When the aircraft has been pushed to the middle of the dock, its heading still has to be squared. Two bars close on its legs from left and right; this part sits on each bar and meets the tail fin at the same moment.

The bar is a 40 × 12 mm tube lying flat, with its underside 12 mm above the deck. When closed, its inner face is 108 mm from the dock's centre line. The fin stands on that line, 22 mm thick just below the bar's height, and is thickest 397 mm along the bar from its middle. The slide pads of other bars cross 3 mm above the bar's top.

The drive can push with 200 N. The fin is painted composite and must not be scratched; it may slide along the part as it straightens. The dock is open to rain. We build 24 a year.

The reach follows from the closed position, with 0.5 mm left between the tip and the fin on each side: 108 − 11 − 0.5 = 96.5 mm beyond the bar's inner face. The paddle also backs the full 40 mm width of the bar, so it is 136.5 mm long.

Acetal slides on paint without marking it and does not mind water. A 6 mm plate takes half of the 12 mm under the bar and leaves 6 mm over the deck. The fin pushes along the plate's own plane, so even 200 N hardly bends it.

The plate tapers from 100 mm at the bar to 70 at the tip. The tip spans the fin's thickest part, and its 8 mm corner radii keep sharp corners off the paint. Two 4.9 mm holes, 70 apart, take rivets into the bar; with 200 N at the middle of the tip, each carries 100 N in shear. It is laser-cut, and the holes are drilled.

CAD program (build123d, mm):

```python
"""Fin paddle.

x runs along the bar, from a point 397 from the bar's middle; y runs toward the fin, from the middle of the bar's width;
z = 0 is the paddle's underside, 6 above the deck.
"""

import math
from itertools import pairwise
from build123d import *

LEFT, RIGHT = FRONT, REAR = BOTH = (-1, 1)
Z = Vector(0, 0, 1)
BARE_RIVET_HOLE = 4.9
BAR = (40, 12, 2)
PADDLE = (100, 70)
PADDLE_T = 6
PADDLE_RIVET = 35
GRIP, FIN_GRIP = {"side": 108, "end": 491}, 11.5  # the bars close on legs and fin, and the paddles on the fin's sides set the heading


def rounded(outline, radii=0):
    """A polygon with a radius at each corner."""
    points, runs = [Vector(p) for p in outline], []
    for k, (p, r) in enumerate(zip(points, radii if isinstance(radii, list) else [radii] * len(points))):
        a, b = (points[k - 1] - p).normalized(), (points[(k + 1) % len(points)] - p).normalized()
        half = math.radians(a.get_angle(b)) / 2
        runs.append((p + a * r / math.tan(half), p + (a + b).normalized() * (r / math.sin(half) - r), p + b * r / math.tan(half)) if r else (p,))
    edges = []
    for before, run in pairwise([runs[-1], *runs]):
        if before[-1] != run[0]:
            edges.append(Edge.make_line(before[-1], run[0]))
        if len(run) > 1:
            edges.append(Edge.make_three_point_arc(*run))
    return Face(Wire(edges))


def boss(d, z0, z1, spots=((0, 0),), plane=Plane.XY, mode=Mode.ADD):
    with Locations(*(plane.location * Pos(x, y, (z0 + z1) / 2) for x, y in spots)):
        Cylinder(d / 2, abs(z1 - z0), mode=mode)


def holes(d, z0, z1, spots=((0, 0),), plane=Plane.XY):
    boss(d, z0, z1, spots, plane, Mode.SUBTRACT)


(root, tip), back, reach = PADDLE, -BAR[0] / 2, BAR[0] / 2 + GRIP["side"] - FIN_GRIP
with BuildPart() as paddle:
    extrude(rounded([(-root / 2, back), (root / 2, back), (tip / 2, reach), (-tip / 2, reach)], 8), PADDLE_T, dir=Z)
    holes(BARE_RIVET_HOLE, 0, PADDLE_T, [(k * PADDLE_RIVET, 0) for k in BOTH])

result = paddle.part
```
